The dust filter of a robot vacuum cleaner is a flat mat with a plastic frame moulded round its edge. Specify the mat.
- The frame is 64 by 51.8 mm outside and 4 mm high. It needs at least 1 mm of solid plastic outside the mat's edge.
- It has three openings side by side, each 18 by 44.8 mm, with bars of 1.5 mm between them. The group is centred in the frame.
- Air is drawn through at up to 400 Pa. Coarse dirt falls off below, fine dust must stay in the mat.
- Owners tap it clean about once a week, and it must not pull out of the frame.
- It has to survive the molten plastic at its edge, which is polypropylene.
- 500,000 a year, before spares.

A nonwoven felt catches fine dust through its depth and can be tapped clean. A pleated paper would offer more area, but its folds are hard to seal in a mould and they hold on to hair.

The felt is of polyester fibre, which melts at about 255 °C. The frame's polypropylene is injected at 200 to 230 °C and cools quickly against the mould, so the mat's edge survives it. A felt of polypropylene melts at about 165 °C and could melt away there.

The mat is a plain rectangle of 61 by 48.8 mm, cut from sheet with a steel-rule die. That reaches 2 mm past the openings on every side, so the frame's plastic grips it all round, and leaves 1.5 mm of solid frame outside it.

At 1 mm thick it leaves the frame 3 mm of plastic above and below together. The openings add up to 24 cm², so the full suction pulls with 400 × 0.0024 = 1 N, shared between three panes. The frame's bars carry that, and the mat needs no backing mesh. How quickly it clogs is still to be tested.

CAD program (FreeCAD, mm):

```python
"""Filter mat, drawn at its place in the robot: +y is the nose, +z is up, and the origin lies on the floor midway between the wheels."""

import FreeCAD as App
import Part
from FreeCAD import Vector

FAN_Z = (33.8, 35.8, 50, 52)  # heights in the robot; the third is the underside of the deck that the filter's frame slides in under
FILTER = (0, 64, -146.8, -95)
FILTER_Z = (FAN_Z[2] - 4, FAN_Z[2])
MAT = (FILTER[0] + 1.5, FILTER[1] - 1.5, FILTER[2] + 1.5, FILTER[3] - 1.5)
MAT_Z, MAT_T = FILTER_Z[0] + 1.5, 1

x0, x1, y0, y1 = MAT
result = Part.makeBox(x1 - x0, y1 - y0, MAT_T, Vector(x0, y0, MAT_Z))
Part.show(result)
```
